Users must be able to change this robot's battery without tools. Design what holds it; we build 100 a year.

The pack is 78 mm long, 26 wide and 34 high, and weighs 148 g. Set x along it from its inner end, y from its middle line, and z from the floor plate's top. It leaves toward +x. Its leads come out of the -y side at x = 14. A balance socket in its outer end, from y = -10.4 to -4.6, must stay free. A 16 mm wide, 1 mm thick hook-and-loop strap is available.

The deck's underside is at z = 40. A motor leaves room only up to y = +16. A second one stands aslant behind the inner end: at x = -3 it takes up y = -11 to -4.5 and z = 10 to 30, and it comes as near as x = -1.1. M3 bolts can come up through slots at x = 8.7 and x = 45.3, both at y = -20.1; the two slots lie square to each other. Collisions reach 10 g.

At 10 g the pack pushes with 15 N, so the holder can be light. It is a sleeve with 2 mm side walls, a 2.5 mm floor and roof and a 3 mm inner end wall, printed in PA12 powder. The powder runs out through the mouth and the open side.

It is 39.6 mm high, just under the deck, and its far wall ends at y = 15.6. The pack has 0.6 mm of play on each side. The sleeve is 66 mm long inside, so 12 mm of pack stands out to be gripped.

The -y side is open between 8 mm kerbs, for the leads and a finger. The opening runs on through the end wall as far as y = -3.7, to clear the second motor. Two ears on that side take the bolts. As their slots lie square to each other, the bolts fix the cradle both ways.

The strap runs lengthwise round end wall and pack, in grooves 1.2 mm deep in floor and roof. It is centred at y = 4.5, which leaves the balance socket free.

The part in OpenSCAD (millimetres):

```openscad
// Battery cradle. A sleeve along x, shut at the inner end. Its -y side is open, for the battery's leads and a finger.

$fn = 96;
eps = 0.01;

M3_HOLE = 3.3;
SLOT_PITCH = 10;
OUTER_ROW = 70;
BATTERY_W = 26;
BATTERY_H = 34;
// the pack's direction, in degrees, in the frame of the floor plate's slots; its inner end and its middle line, from the plate's centre
BATTERY_SLANT = 55;
BATTERY_FROM = 3;
BATTERY_ASIDE = -31.5;
CRADLE_L = 66;
CRADLE_WALL = 2;
CRADLE_END = 3;
CRADLE_FLOOR = 2.5;
CRADLE_KERB = 8;
CRADLE_PLAY = 0.6;
CRADLE_CHAMFER = 0.8;
CRADLE_H = BATTERY_H + CRADLE_PLAY + 2 * CRADLE_FLOOR;
CRADLE_BOLTS = [[49, -2 * SLOT_PITCH], [OUTER_ROW, 10]];  // in two slots that lie square to each other
CRADLE_EAR_D = 12;
// round the battery lengthwise, in a groove of the cradle
STRAP_W = 16;
STRAP_T = 1;
STRAP_Y = 4.5;
STRAP_PLAY = 0.2;

inside = BATTERY_W + 2 * CRADLE_PLAY;

module ear() {
    linear_extrude(CRADLE_FLOOR)
        difference() {
            union() {
                circle(d = CRADLE_EAR_D);
                translate([-CRADLE_EAR_D / 2, 0])
                    square([CRADLE_EAR_D, CRADLE_EAR_D / 2]);
            }
            circle(d = M3_HOLE);
        }
}

// A length of the battery's room, wider by grow on all four sides.
module room(x, length, grow = 0) {
    translate([x, -inside / 2 - grow, CRADLE_FLOOR - grow])
        cube([length, inside + 2 * grow, BATTERY_H + CRADLE_PLAY + 2 * grow]);
}

// The strap's path under the cradle, rounded where it turns up the end wall.
module strap_groove(play) {
    depth = STRAP_T + STRAP_PLAY;
    translate([0, STRAP_Y, 0])
        rotate([90, 0, 0])
            linear_extrude(STRAP_W + 2 * play, center = true)
                polygon(concat(
                    [[-CRADLE_END - 1, -1], [CRADLE_L + 1, -1], [CRADLE_L + 1, depth]],
                    [for (i = [0:24]) let (a = 270 - i * 90 / 24)
                        [-CRADLE_END + STRAP_T + STRAP_T * cos(a), depth + STRAP_T + STRAP_T * sin(a)]],
                    [[-CRADLE_END - 1, depth + STRAP_T]]
                ));
}

difference() {
    union() {
        translate([-CRADLE_END, -inside / 2 - CRADLE_WALL, 0])
            cube([CRADLE_L + CRADLE_END, inside + 2 * CRADLE_WALL, CRADLE_H]);
        for (bolt = CRADLE_BOLTS)
            translate([-BATTERY_FROM, -BATTERY_ASIDE, 0])
                rotate(-BATTERY_SLANT)
                    translate(bolt)
                        rotate(BATTERY_SLANT)
                            ear();
    }

    // battery, with a chamfered mouth
    room(0, CRADLE_L + eps);
    hull() {
        room(CRADLE_L - CRADLE_CHAMFER, eps);
        room(CRADLE_L, eps, CRADLE_CHAMFER);
    }

    // open side
    translate([-CRADLE_END - eps, STRAP_Y - STRAP_W / 2 - STRAP_PLAY - BATTERY_W, CRADLE_KERB])
        cube([CRADLE_L + CRADLE_END + 2 * eps, BATTERY_W, CRADLE_H - 2 * CRADLE_KERB]);

    // strap, below and above
    strap_groove(2 * STRAP_PLAY);
    translate([0, 0, CRADLE_H])
        mirror([0, 0, 1])
            strap_groove(2 * STRAP_PLAY);
}
```
